The undercarriage of a 20 t AGV drive unit rocks on two pins in line. Design the upper half of the split eye that rests on each pin. Heights are from the pin's axis, depths from the middle of the unit.
- It hangs from a steel plate whose underside is 115 up.
- It holds the upper half of a bronze bush: 95.05 outside, from 80.75 to 123.75, then a flange 120 across and 8 thick.
- The lower half is a cap, 148 wide, 70 high and 40 deep, starting at 80.75. Two M12 × 100 screws come up through it, 61 each side of the axis and in the middle of its depth, at 100.75.
- A frame wall stands at 130, with a recess 2 deep for the bush's flange.
- Load: 98 kN down at rest and 138 at peak pull, 29 kN along the pin from braking, 4.5 kN on the cap when the wheels hang.
- 240 a year.

The weight presses the upper half onto the bush, so the screws across the joint line carry none of it. The bush's pressure in the eye is at most 138,000 / (95 × 43) = 34 MPa.

Braking is harder on the lug: 29 kN along the pin, 115 below the weld, is 3.3 kN m. At the root the section is 200 × 45, with a modulus of 67,500 mm³, which gives 49 MPa; the 138 kN adds 15. So the lug widens from 148, the cap's width, to 200 at the plate.

It is flame cut from 45 mm S355 and welded on. Joint face, thrust face and seat are cut only after stress relief, so both eyes line up. The thrust face is sunk 2 deep and 124 across, to clean up under the bush's flange.

The M12 threads are 33 deep, for the 30 mm of screw that passes the cap.

The model, in build123d:

```python
"""Pivot lug. The upper half of the eye; y is the height above the pivot, z points outward from the lug's inner face, 80.75 from the middle of the unit."""

from build123d import *

PITCH = {4: 0.7, 5: 0.8, 6: 1, 8: 1.25, 10: 1.5, 12: 1.75, 16: 2}
TAP_DRILL = {4: 3.3, 5: 4.2, 6: 5, 8: 6.8, 10: 8.5, 12: 10.2, 16: 14}
LEAD_IN = 1
SEAT_DEPTH = 2
THRUST_SEAT_D = 124
PIVOT_Z = 280
LUG_T = 45
LUG_W = 200
LUG_CAP_W = 148
LUG_CAP_T = 40
LUG_SCREW_X = 61
BUSH_D = 95
BUSH_L = LUG_T - SEAT_DEPTH
LOBED_Z = 395
DOWN = (Align.CENTER, Align.CENTER, Align.MAX)


def at(points, z, from_below=False):
    """Places on the level z, their +Z pointing out of the metal."""
    return Locations(*[Location((x, y, z), (180 if from_below else 0, 0, 0)) for x, y in points])


def hole(d, depth):
    Cylinder(d / 2, depth, align=DOWN, mode=Mode.SUBTRACT)


def lead_in(d, size=LEAD_IN):
    Cone(d / 2, d / 2 + size, size, align=DOWN, mode=Mode.SUBTRACT)


def drill_depth(d, depth):
    return depth + 2 * PITCH[d]


def tapped(d, depth):
    hole(d, depth)
    hole(TAP_DRILL[d], drill_depth(d, depth))


def outline(corners, plane=Plane.XY):
    """The sketch of a plate from its corners, (x, y) or (x, y, radius)."""
    with BuildSketch(plane) as sketch:
        with BuildLine():
            Polyline(*[c[:2] for c in corners], close=True)
        make_face()
        for corner in corners:
            if len(corner) == 3:
                fillet(sketch.vertices().sort_by_distance((*corner[:2], 0))[0], corner[2])
    return sketch.sketch


LUG_HOLES = [(side * LUG_SCREW_X, 0) for side in (-1, 1)]

with BuildPart() as part:
    top = LOBED_Z - PIVOT_Z
    extrude(outline([(-LUG_CAP_W / 2, 0), (LUG_CAP_W / 2, 0), (LUG_W / 2, top), (-LUG_W / 2, top)]), LUG_T)
    with at([(0, 0)], LUG_T):
        hole(BUSH_D, LUG_T)
        hole(THRUST_SEAT_D, SEAT_DEPTH)
    with at([(0, 0)], BUSH_L):
        lead_in(BUSH_D)
    with Locations(*[Location((x, 0, LUG_CAP_T / 2), (90, 0, 0)) for x, _ in LUG_HOLES]):
        tapped(12, 33)

result = part.part
```
